This cage carries the induced current in the rotor of a closed 0.55 kW motor, which should run at 1,400 rpm in a 1,500 rpm four-pole field, in either direction. It fills 22 closed slots in a steel core 75 mm long and 74.4 mm across; each slot has a section of 49 mm², lies between 23.5 and 36.8 mm from the axis and twists by 15 degrees from end to end, and the bars must be joined at both core faces. Beyond each face the stator's winding leaves a 77 mm opening for 23 mm, the shaft in the middle is 25 mm thick, and about 39 W of rotor heat has to reach the frame through the enclosed air; the yearly number is 6,000.

Bars inside closed, twisted slots can't be inserted, so the cage is die cast through the core in one shot.

With 22 bars and four poles, the current in an end ring is 1 / (2 sin 16.4°) = 1.77 times that in a bar. The rings are 7 mm thick and about 14.5 mm wide, or 102 mm², twice a bar's 49 mm², so they don't run hotter than the bars. They span 22 to 36.9 mm radius and cover every slot.

Eight straight blades on each ring, 3.2 mm thick and 10 mm high, stir the air equally in both directions and carry heat to the frame. They stay 3.5 mm inside the winding and have 2 degrees of draft.

Cast in A380, the cage misses the 1,400 rpm: the alloy has about 25% of copper's conductivity and 99.7% aluminium about 61%, so slip and rotor heat rise about 2.4 times. The purer metal, cast to the same shape, would hold it, so the cage must be changed to 99.7% aluminium before it is made.

The part in build123d (millimetres):

```python
"""Rotor cage."""

from functools import cache
from build123d import *

DRAFT = 1.5


def rect(x0, x1, y0, y1):
    (x0, x1), (y0, y1) = sorted((x0, x1)), sorted((y0, y1))
    return [(x0, y0), (x1, y0), (x1, y1), (x0, y1)]


CORE_L = 75
BARS = 22
SKEW = 15
ROTOR_SLOT = [(24.8, 1.25), (34.2, 2.6)]  # pear-shaped between parallel teeth: place and radius of its ends


def turned(outline):
    """A closed outline of (radius, z), revolved."""
    with BuildPart() as body:
        with BuildSketch(Plane.XZ):
            Polygon(*outline, align=None)
        revolve(axis=Axis.Z)
    return body.part


def drafted(outline, z0, z1, corner=0, taper=DRAFT):
    """A polygon or sketch drawn from z0 to z1, narrowing by the taper."""
    with BuildPart() as body:
        with BuildSketch() as base:
            Polygon(*outline, align=None) if isinstance(outline, list) else add(outline)
            if corner:
                fillet(base.vertices(), corner)
        extrude(amount=abs(z1 - z0))
        if taper:
            draft(body.faces().filter_by(Axis.Z, reverse=True), Plane.XY, taper)
    return Pos(0, 0, z0) * (body.part if z1 > z0 else body.part.mirror(Plane.XY))


@cache
def rotor_bars():
    with BuildSketch(Plane.XY.offset(-1)) as slot:
        (x0, r0), (x1, r1) = ROTOR_SLOT
        with BuildLine():
            inner, outer = ThreePointArc((x0, r0), (x0 - r0, 0), (x0, -r0)), ThreePointArc((x1, -r1), (x1 + r1, 0), (x1, r1))
            Line(inner @ 1, outer @ 0)
            Line(outer @ 1, inner @ 0)
        make_face()
    bar = Solid.extrude_linear_with_rotation(slot.sketch.face(), (0, 0, -1), (0, 0, CORE_L + 2), SKEW * (CORE_L + 2) / CORE_L)
    return [Rot(Z=i * 360 / BARS) * bar for i in range(BARS)]


@cache
def end_rings():
    with BuildPart() as ring:
        add(turned([(22, 0), (36.9, 0), (36.6, -7), (22.4, -7)]))
        add(drafted(rect(33, 37, -4.2, 4.2), 0, -5, taper=0.5))  # gate and overflow
        add([Rot(Z=angle) * drafted(rect(24, 35, -1.6, 1.6), -6, -17, 1, 2) for angle in range(0, 360, 45)])
    return [ring.part, ring.part.mirror(Plane.XY.offset(CORE_L / 2))]


with BuildPart() as cage:
    add(end_rings() + rotor_bars())

result = cage.part
```
